Four 63.5 mm propellers need a guard that also works as their duct. The drone weighs 230 g, flies near people and hits walls at up to 3 m/s.

From the craft's centre at ground level, the rotor axes stand at (±37.1, ±37.1). The blades turn below z 10. The frame's arms end in 14 mm rounds at each axis, 2.5 mm thick, with their top at z 25. The motors hang under them, with four M2 threads on a 9 mm circle, in line with x and y and at most 2.5 mm deep. Their 8 mm screws come from above, through the arms.

An electronics tub fills the middle up to z 22.5. Its sides are hollowed to 33.7 mm radius about the rotor axes and form part of the ducts. The craft must pass a 170 mm square opening. One motor must come off with the guard in place. Fifty a year, no moulds.

A bump brings ½ × 0.23 × 3² = 1.0 J, so the guard should flex rather than crack. I print it in PA12 powder, which also needs no supports under the arched spokes.

The bore matches the tub's 33.7 mm radius and leaves 1.95 mm at the blade tips. One 1.8 mm band, 18 mm high, follows the outside of all four rotors and bends between them at 15 mm radius. Leaving the middle open saves the weight of closed rings. The mouth flares by 1.6 mm, and the lip reaches 38.5 mm radius, which makes the whole 151 mm wide.

Five spokes a rotor, 45 degrees apart, rise to a 16 mm hub. The hub is 3.3 mm thick, so an 8 mm screw enters the motor by 8 − 3.3 − 2.5 = 2.2 mm. Each hub has three screw holes, so the motors' own screws clamp the guard on the arms. With one motor off, nine screws still hold the guard.

The part in CadQuery (millimetres):

```python
"""Guard."""

import math
import cadquery as cq

WHEELBASE = 105
ARM = WHEELBASE / 2
HALF = ARM * math.cos(math.radians(45))
PLATE_T, PLATE_TOP = 2.5, 25
ROTORS = [(-1, 1, 1, 20), (-1, -1, -1, 42), (1, 1, -1, 3), (1, -1, 1, 3)]
M2_CLEAR = 2.2
DUCT_R, DUCT_WALL, DUCT_H, WAIST_R = 33.7, 1.8, 18, 15
LIP_R, LIP_EDGE, LIP_START, LIP_COVE, LIP_ROUND = 38.5, 1.2, 12, 9, 0.8
MOUTH_R, MOUTH_START = 35.3, 14
HUB_D, HUB_T, HUB_EDGE, HUB_HOLE, HUB_RELIEF_D = 16, 3.3, 1, 2.5, 14.8  # the motor screws end 0.7 short of the windings
SPOKES, SPOKE_STEP, SPOKE_ROUND = 5, 45, 1.1
SPOKE_ROWS = [(6, 27.9, 2.8, 4.6), (11, 27.4, 3.2, 3.3), (19, 25.5, 3.8, 3), (27, 22.4, 4.4, 3.1), (32, 19.9, 5, 3.8), (35.3, 17.9, 5.4, 6)]  # radius, top, depth, width
MOTOR_PCD = 9


def motor_holes(sx, sy):
    """The motor's four holes: three screws pass through the hub, and the last hole stays empty."""
    x, y, r = sx * HALF, sy * HALF, MOTOR_PCD / 2
    return [(x - r, y), (x + r, y), (x, y + sy * r), (x, y - sy * r)]


def radial_plane(x, y, angle):
    """An upright plane through x, y: its own x points along angle, its own y is height."""
    c, s = math.cos(math.radians(angle)), math.sin(math.radians(angle))
    return cq.Plane(origin=(x, y, 0), xDir=(c, s, 0), normal=(s, -c, 0))


HUB_SCREWS = [hole for sx, sy, _, _ in ROTORS for hole in motor_holes(sx, sy)[:3]]

outer = DUCT_R + DUCT_WALL
turn = math.degrees(math.asin(HALF / (outer + WAIST_R)))  # half the bend of a waist
profile = (
    cq.Workplane("XY")
    .moveTo(DUCT_R, 0)
    .lineTo(DUCT_R, MOUTH_START)
    .tangentArcPoint((MOUTH_R, DUCT_H), relative=False)
    .lineTo(LIP_R, DUCT_H)
    .lineTo(LIP_R, DUCT_H - LIP_EDGE)
    .radiusArc((outer, LIP_START), -LIP_COVE)
    .lineTo(outer, 0)
    .close()
)
band = cq.Sketch().face(profile.val()).vertices(">Y").fillet(LIP_ROUND).reset()

sections = []
for radius, top, depth, width in SPOKE_ROWS:
    section = cq.Face.makePlane(depth, width)
    section = section.fillet2D(SPOKE_ROUND, section.Vertices())
    plane = cq.Plane.named("YZ", origin=(radius, 0, top - depth / 2))
    sections.append(section.moved(cq.Location(plane)).outerWire())
spoke = cq.Workplane(obj=cq.Solid.makeLoft(sections))

start = cq.Workplane(radial_plane(HALF, HALF, -turn))
duct = start.placeSketch(band).revolve(90 + 2 * turn, (0, 0), (0, 1), combine=False)
waist = start.placeSketch(band).revolve(
    2 * turn, (outer + WAIST_R, 0), (outer + WAIST_R, 1), combine=False
)
hub = (
    cq.Workplane("XY", origin=(HALF, HALF, PLATE_TOP))
    .circle(HUB_D / 2)
    .extrude(HUB_T)
    .faces(">Z")
    .edges()
    .fillet(HUB_EDGE)
)
lobe = duct.union(waist).union(hub)
for i in range(SPOKES):
    angle = 45 + (i - SPOKES // 2) * SPOKE_STEP
    lobe = lobe.union(spoke.rotate((0, 0, 0), (0, 0, 1), angle).translate((HALF, HALF, 0)))
relief = (
    cq.Workplane("XY", origin=(HALF, HALF, PLATE_TOP))
    .circle(HUB_RELIEF_D / 2)
    .extrude(-PLATE_T)
)
lobe = lobe.cut(relief)  # room for the arm's end

guard = lobe
for i in range(1, len(ROTORS)):
    guard = guard.union(lobe.rotate((0, 0, 0), (0, 0, 1), i * 360 / len(ROTORS)))
holes = (
    cq.Workplane("XY", origin=(0, 0, PLATE_TOP))
    .pushPoints(HUB_SCREWS)
    .circle(M2_CLEAR / 2)
    .rarray(2 * HALF, 2 * HALF, 2, 2)
    .circle(HUB_HOLE / 2)
    .extrude(HUB_T)
)
guard = guard.cut(holes)

result = guard
```
